- Carries one arm of a waiter robot out from its inner frame. Two per robot, 300 a year.
- Datum: the robot's centre plane, y = 0, on the level shoulder axis.
- Inboard: a fixed square tube with a 31 mm bore, open at y = 115; the room inside begins at y = 17.5. M6 screws enter through its rear wall at y = 55 and 85.
- On the way out it passes a round hole of 51 mm in the body shell, at y = 161 to 165.
- Outboard: the arm's upright tube, 20 mm square with corners of 4 mm radius, centred at y = 203. Two M5 screws pass through it along the axis, 8 mm above and below it.
- Load at the arm: 59 N down and 25 N m of twist about the axis.
- The arm must not turn, even if a screw loosens.

Twist is the main load, and a screwed butt joint would hold it by friction alone. I mill a slot 20.2 wide and 8 deep across the outer end, in which the arm's tube sits upright. The 25 N m then press on the slot's cheeks with about 1.25 kN at top and bottom. The tube's rounded corners leave only the outer 4 mm of the cheeks in touch, so the force acts 6 mm out from the slot's floor and makes roughly 125 MPa at their roots. 6061-T6 stands that well.

The rest is 30 mm square bar, sawn to 161 mm. It fits the 31 mm bore with 1 mm of play and measures 40 mm across its rounded corners, so it passes the shell's hole. It starts at y = 40, which puts 75 mm inside the tube. A 1 mm chamfer leads it in.

A solid bar holds its own threads: two M5 in the slot's floor and two M6 in the rear face, all 16 mm deep. The M6 screws pull it against the tube's rear wall.

CAD program (build123d, mm):

```python
"""Shoulder bar. Z runs outward along the shoulder axis from the bar's inner end, which lies at y = 40 in the robot; X points to the robot's rear."""

import math
from build123d import *

ARM_Y = 203
YOKE_SCREWS = (55, 85)
BAR, BAR_CORNER, BAR_START, BAR_SLOT, BAR_SCREWS = 30, 3, 40, 8, 16
CORE = 20
BAR_L = ARM_Y - CORE / 2 + BAR_SLOT - BAR_START
PITCH = {3: 0.5, 4: 0.7, 5: 0.8, 6: 1, 8: 1.25}
TAP_DRILL = {3: 2.5, 4: 3.3, 5: 4.2, 6: 5, 8: 6.8}
SIDES = (-1, 1)  # either side of the axis
DOWN = (Align.CENTER, Align.CENTER, Align.MAX)


def tapped(plane, spots, m, depth):
    """Blind threads down from a plane, drilled four pitches deeper, to subtract."""
    r, floor = TAP_DRILL[m] / 2, -depth - 4 * PITCH[m]
    outline = Wire.make_polygon([(0, 0, 1), (m / 2, 0, 1), (m / 2, 0, -depth), (r, 0, -depth), (r, 0, floor), (0, 0, floor - r * math.tan(math.radians(20)))])
    return [plane * Pos(x, y) * Solid.revolve(Face(outline), 360, Axis.Z) for x, y in spots]


def rounded(width, height, corner, at=(0, 0)):
    with BuildSketch() as outline:
        with Locations(at):
            RectangleRounded(width, height, corner)
    return outline.sketch


with BuildPart() as bar:
    extrude(rounded(BAR, BAR, BAR_CORNER), amount=BAR_L)
    chamfer(bar.edges().group_by(Axis.Z)[0], 1)  # lead-in to the fixed square tube
    with Locations((0, 0, BAR_L)):
        Box(CORE + 0.2, 2 * BAR, BAR_SLOT, align=DOWN, mode=Mode.SUBTRACT)  # seat of the arm's upright tube
    add(tapped(Plane.XY.offset(BAR_L - BAR_SLOT), [(0, s * BAR_SCREWS / 2) for s in SIDES], 5, 16), mode=Mode.SUBTRACT)
    add(tapped(Plane.YZ.offset(BAR / 2), [(0, y - BAR_START) for y in YOKE_SCREWS], 6, 16), mode=Mode.SUBTRACT)

result = bar.part
```
